When an exoskeleton straightens the wearer's knee, something behind the thigh has to push it forward. That is this part; a padded strap goes between it and the leg.

Datum: x rearward from the thigh tube's axis, y inward from the leg plane, z from the part's mid-height. A bracket on the tube offers an end face at y 29, from x 42 to 90 and z −21 to 21, with room for screws from its far side. The wearer's thigh is centred on y 106, and the back of the strap is at x 62. The strap is 50 mm webbing and must be fixed near y 106. Keep behind x 62 everywhere. The push is 965 N rearward on the strap, from the drive's 220 N m. One per leg, 24 a year; a part that fits both legs would please the stores.

It is a cantilever from the bracket's face, so it is thick at the root and thin at the tip. I mill it from 6061 plate and anodise it; the load doesn't call for a harder alloy.

- The root is 26 mm deep and tapers to an 8 mm blade with a 30 mm radius. The front face is flat at x 62, where the strap lies.
- The blade ends at y 130, 24 mm past the thigh's centre, so the strap is backed on both sides of it.
- It is 38 mm high. Two M6 screws from the bracket enter the root at z ±10, and two M5 screws hold the strap at z 0. The part is thus the same upside down and fits either leg.

Where the blade starts, y 81, the load acts 25 mm away: 24,100 / (38 × 8² / 6) = 60 MPa. If everything bore on the tip it would be 117 MPa, about half of 6061's yield.

The part in OpenSCAD (millimetres):

```openscad
// Cuff bow. It reaches round behind the wearer's thigh

$fn = 180;
eps = 0.01;

BOTH = [-1, 1];

DRUM_IN = 29;
BOW_HALF = 19;
BOW_T = 8;
BOW_SCREW_D = 6;
BOW_SCREW_PITCH = 1;
BOW_SCREW_LENGTH = 25;
BOW_SCREW_GRIP = 15;
CUFF_REAR = 62;
CUFF_HALF = 74;
CUFF_Y = DRUM_IN + 3 + CUFF_HALF;
CUFF_SCREW_D = 5;

function unit(v) = v / norm(v);

// The points of an arc that rounds a corner between its neighbours.
function rounded(before, corner, after, radius) =
    let (
        back = unit(before - corner),
        on = unit(after - corner),
        half = acos(back * on) / 2,
        centre = corner + unit(back + on) * radius / sin(half),
        start = corner + back * radius / tan(half) - centre,
        turn = sign(cross(on, back)) * (180 - 2 * half),
        steps = ceil($fn * abs(turn) / 360)
    )
    [for (i = [0:steps])
        let (a = turn * i / steps)
        centre + [start.x * cos(a) - start.y * sin(a), start.x * sin(a) + start.y * cos(a)]];

// A sketch through corners [u, v], or [u, v, radius] where they are rounded.
module outline(corners) {
    n = len(corners);
    points = [for (c = corners) [c[0], c[1]]];
    polygon([for (k = [0:n - 1])
        each len(corners[k]) > 2
            ? rounded(points[(k + n - 1) % n], points[k], points[(k + 1) % n], corners[k][2])
            : [points[k]]]);
}

// A blind tapped hole down from z = 0, with two pitches of spare thread and two of core hole.
module tapped(d, pitch, length) {
    depth = length + 2 * pitch;
    translate([0, 0, -depth])
        cylinder(d = d, h = depth + eps);
    translate([0, 0, -depth - 2 * pitch])
        cylinder(d = d - pitch, h = depth + 2 * pitch);
}

module bow() {
    end = CUFF_Y + 24;
    difference() {
        translate([0, 0, -BOW_HALF])
            linear_extrude(2 * BOW_HALF)
                outline([
                    [CUFF_REAR, DRUM_IN],
                    [88, DRUM_IN],
                    [88, DRUM_IN + 18, 8],
                    [CUFF_REAR + BOW_T, DRUM_IN + 52, 30],
                    [CUFF_REAR + BOW_T, end, 3],
                    [CUFF_REAR, end, 3]
                ]);

        for (i = BOTH) {
            translate([76, DRUM_IN, 10 * i])
                rotate([90, 0, 0])
                    tapped(BOW_SCREW_D, BOW_SCREW_PITCH, BOW_SCREW_LENGTH - BOW_SCREW_GRIP);

            translate([CUFF_REAR - eps, CUFF_Y + 9 * i, 0])
                rotate([0, 90, 0])
                    cylinder(d = CUFF_SCREW_D, h = BOW_T + 2 * eps);
        }
    }
}

bow();
```
